- Holds the servo that turns a robot's waist through a toothed belt, and lets the belt be tightened.
- Datum: waist axis; the motor's axis lies 205.3 mm out along y.
- Motor: stands on the plate with its shaft down. Flange 130 mm square, spigot 110, four M8 screws on a 145 circle. The body above the flange is as wide, up to 276 mm above the turntable.
- Below: four plain 50 mm spacers, over M10 threads in the turntable at x ±80, y 165 and 245.
- A frame wall at y 274 has holes for two M6 screws at x ±38, 56 mm above the turntable. They pull the motor outwards.
- An inner frame wall, 10 mm thick, has its face at y 138. Behind the motor it is open up to 140 mm above the turntable, and solid from there to 279 mm.
- Travel needed: 3 mm either way along y.
- Belt pull: about 500 N at peak, plus pretension.
- 150 a year.

Tightening the belt means sliding the motor, so the plate itself slides. Its four M10 holes are slots, 11 mm wide, that allow 3 mm each way along y. Once tightened, the screws hold the belt's pull by friction.

The plate is 12 mm S235, laser-cut. That thickness takes an M6 thread in its edge with 3 mm of metal above and below, so the tension screws pull straight on the plate and no lug is needed. These threads run in until they meet the motor's bore, about 23 mm.

The bore is 110.3 mm for the 110 spigot, and the motor's four M8 threads are in the plate.

At 190 by 126 mm the plate keeps 9.5 mm of metal outside the slots. It ends 6 mm short of the frame wall, twice the outward travel. The motor's flange reaches 2.3 mm further than the plate, so it is the flange that comes nearest: 3.7 mm from the wall, and 0.7 mm at full outward travel. A wall welded further in than that costs travel.

Inwards, the travel is missed as drawn. The motor's body reaches y 140.3 and meets the inner wall, above its opening, after 2.3 mm of the 3. Moving the motor outwards is no cure: the walls stand 136 mm apart, which is just its 130 mm and the 6 mm of travel. The inner wall must get a recess facing the motor, 2 mm deep and 70 mm wide, from the opening to the wall's top, milled before welding and kept free of weld. That leaves 1.3 mm at full inward travel.

CAD program (build123d, mm):

```python
"""Waist motor plate."""

from collections import namedtuple
from math import cos, radians, sin
from build123d import *

X = Vector(1, 0, 0)
Y = Vector(0, 1, 0)
BOTH = (1, -1)  # the two sides of a middle
HIGH = (Align.CENTER, Align.CENTER, Align.MAX)
CLEAR = {3: 3.4, 4: 4.5, 5: 5.5, 6: 6.6, 8: 9, 10: 11, 12: 13.5, 16: 17.5, 20: 22}


def circle(diameter, count, first=0.0, about=(0, 0)):
    """Points evenly spaced on a bolt circle."""
    turns = [radians(first + 360 * k / count) for k in range(count)]
    return [(about[0] + diameter / 2 * cos(t), about[1] + diameter / 2 * sin(t)) for t in turns]


def corners(dx, dy, about=(0, 0)):
    """The four corners of a hole pattern dx by dy."""
    return [(about[0] + i * dx / 2, about[1] + j * dy / 2) for i in BOTH for j in BOTH]


BASE_T = 20
DECK_T = 10
FOOT_Z = BASE_T + DECK_T
FOOT_T = 25
SHELL_Z = FOOT_Z + FOOT_T
SHELL_H = 152
TOP_Z = SHELL_Z + SHELL_H
TOP_T = 25
SEAT = 2
RING_Z = TOP_Z + TOP_T - SEAT
RING_H = 70
TABLE_Z, TABLE_T = RING_Z + RING_H - SEAT, 20
FLOOR_Z = TABLE_Z + TABLE_T
WAIST_MOTOR = (0, 205.3)
STOOL_H, STOOL_T, STOOL_L, STOOL_Y = 50, 12, 190, (142, 268)
STOOL_BOLTS = corners(160, 80, (0, sum(STOOL_Y) / 2))
STOOL_PULLS = [(s * 38, FLOOR_Z + STOOL_H + STOOL_T / 2) for s in BOTH]  # x and z of the screws that tighten the belt
TENSION = 6  # the plate's whole travel: between the end centres of its slots
Servo = namedtuple("Servo", "flange flange_t spigot circle screw shaft shaft_l key length rotor_d rotor_l")
SLIDE_SERVO = Servo(130, 14, 110, 145, 8, 22, 57, 6, 290, 70, 110)
WAIST_SERVO = SLIDE_SERVO._replace(length=255, rotor_l=100)


def holes(points, d):
    """Round holes in the sketch being built."""
    with Locations(*points):
        Circle(d / 2, mode=Mode.SUBTRACT)


def face_at(point, normal, across=None):
    """A place whose z looks along normal."""
    return Location(Plane(origin=point, x_dir=across or (Y if abs(normal.X) > 0.9 else X), z_dir=normal))


def bore(places, d, depth):
    """Flat-bottomed holes that go in against the z of each place."""
    with Locations(*places):
        Cylinder(d / 2, depth, align=HIGH, mode=Mode.SUBTRACT)


PULL_HOLES, PULL_DEPTH = [face_at((x, STOOL_Y[1], STOOL_T / 2), Y) for x, _ in STOOL_PULLS], 27

with BuildPart() as part:
    with BuildSketch():
        with Locations((0, sum(STOOL_Y) / 2)):
            RectangleRounded(STOOL_L, STOOL_Y[1] - STOOL_Y[0], 10)
        holes([WAIST_MOTOR], WAIST_SERVO.spigot + 0.3)
        holes(circle(WAIST_SERVO.circle, 4, 45, WAIST_MOTOR), 8)
        with Locations(*STOOL_BOLTS):
            SlotCenterToCenter(TENSION, CLEAR[10], rotation=90, mode=Mode.SUBTRACT)
    extrude(amount=STOOL_T)
    bore(PULL_HOLES, 6, PULL_DEPTH)

result = part.part
```
